This board is the foot of a 100 g walking toy. It ties two upright side panels together and gives the toy an edge to tip over at each step. Measured from the point under the drive shaft, x forward, the panels are 2.5 mm thick, centred 10.65 mm to each side, and their feet run from x = −48 to x = 23. Each panel has two tabs, 8 mm wide and 2.1 mm high, centred at x = −38 and x = 14.3, slit for a 2.3 mm screw with a 5 mm flange and a head 1.5 mm high. Crank arms sweep past 25.5 mm from the middle. The toy slides and knocks on indoor floors, and 20,000 are needed a year.

A flat board with four slots does the whole job, so I laser-cut it from 2.5 mm plywood. The tabs are 2.1 mm high and end 0.4 mm inside the board, so each screw's flange can draw it tight against the panel.

The slots are 8.3 × 2.8 mm, 0.3 mm over the tab each way. The 5 mm flange then still bears on 1.1 mm of wood at each side of the slot.

The board runs from x = −50 to x = 27, 77 mm in all. It covers both feet and puts the front tipping edge 4 mm ahead of the toes. At 35 mm wide it leaves 5.4 mm of wood outside each slot and 8 mm of air to the arms. The corners are rounded to 4 mm for children's hands. The toy stands on the four screw heads, so the wood itself meets the floor only when the toy tips.

CAD program (FreeCAD, mm):

```python
"""Base."""

import FreeCAD as App
import Part
from FreeCAD import Vector

PLY = 2.5  # basswood model-making plywood
PLATE_R = 4
TAB_W = 8
SLOT_PLAY = 0.3
FOOT_TABS_X = (-38, 14.3)
BASE_L = 77
BASE_W = 35
BASE_X = -11.5
CASE_T = 18.8
PANEL_Y = (CASE_T + PLY) / 2  # both panels lie against the gearbox
length = BASE_L
width = BASE_W
tabs_x = FOOT_TABS_X
middle = BASE_X

plate = Part.makeBox(length, width, PLY, Vector(middle - length / 2, -width / 2, 0))
corners = [e for e in plate.Edges if e.BoundBox.ZLength > PLY / 2]
plate = plate.makeFillet(PLATE_R, corners)

slot_l = TAB_W + SLOT_PLAY
slot_w = PLY + SLOT_PLAY
slots = [
    Part.makeBox(slot_l, slot_w, PLY + 2, Vector(x - slot_l / 2, y - slot_w / 2, -1))
    for x in tabs_x
    for y in (-PANEL_Y, PANEL_Y)
]
plate = plate.cut(slots)

result = plate
Part.show(result)
```
